The track of a remotely driven carrier is a row of cross bars on two roller chains, and the bars are what touches the ground. At 236 in a vehicle and 40 vehicles, 9,440 are needed a year, so seconds of work and grams count.

From the bar's middle:
- The chains run at ±60 mm. Each bar lies on two flat tabs with 4.3 mm holes for M4 at ±69.5 mm, 16 mm wide. Bars follow every 19.05 mm.
- Road wheels roll on the inner face between 33 and 51 mm on both sides, with up to 850 N each, while a stone may press from below in the middle.
- The track is 180 mm wide.
- One bar may take a pull of 585 N along the vehicle.
- A bar must be changed singly, with hand tools, from the tab side.
- Rubble, mud, rain.

A stone under the middle bends the bar with 850 N x 42 mm = 36 N m. Square steel tube of 15 x 15 x 1.2 has a section modulus of about 264 mm3, so it sees 135 MPa, against 235 at yield. It weighs 90 g. A 1.5 mm wall would add nearly 5 kg to each vehicle.

15 mm of width leaves 4 mm between bars, so mud can fall through and the track can flex.

With 9,440 a year, the work is one cut against a stop and four holes in a jig, all from one face. Two 6 mm holes at ±69.5 mm, countersunk to 7, take M4 rivet nuts flush with the face, so the bar lies flat on the tabs and needs no nut held inside. The tread face stays whole.

Zinc plating protects the outside; deep inside the tube the coat is thin. Two 5 mm holes at ±83 mm hang the bar in the bath and drain it.

CAD program (CadQuery, mm):

```python
"""Slat. Its +y wall lies on the chains' tabs; the tread is left whole."""

import cadquery as cq

SIDES = (-1, 1)  # right, left
PITCH = 9.525
TAB_HOLE_AT = PITCH
SLAT, SLAT_WALL, SLAT_L, SLAT_R = 15, 1.2, 180, 2
CHAIN_Y = 60  # from the middle of the track
SLAT_SCREW_Y = CHAIN_Y + TAB_HOLE_AT
SLAT_HOLE = 6
SLAT_SINK = 7
DRAIN_Y, DRAIN_D = 83, 5  # the slat hangs by these holes in the zinc bath, and drains through them


def tube(length, w, h, wall, r, start):
    """A length of box tube along z, w along x."""
    plane = cq.Workplane("XY", origin=(0, 0, start))
    bore = (
        plane.rect(w - 2 * wall, h - 2 * wall)
        .extrude(length)
        .edges("|Z")
        .fillet(r - wall)
    )
    return plane.rect(w, h).extrude(length).edges("|Z").fillet(r).cut(bore)


stock = tube(SLAT_L, SLAT, SLAT, SLAT_WALL, SLAT_R, -SLAT_L / 2)
seats = lambda y: [(k * y, 0) for k in SIDES]
slat = (
    stock.copyWorkplane(cq.Workplane("ZX", origin=(0, SLAT / 2, 0)))
    .pushPoints(seats(SLAT_SCREW_Y))
    .cskHole(SLAT_HOLE, SLAT_SINK, 90, SLAT / 2)
    .copyWorkplane(cq.Workplane("ZX", origin=(0, SLAT / 2, 0)))
    .pushPoints(seats(DRAIN_Y))
    .hole(DRAIN_D, SLAT / 2)
)

result = slat
```
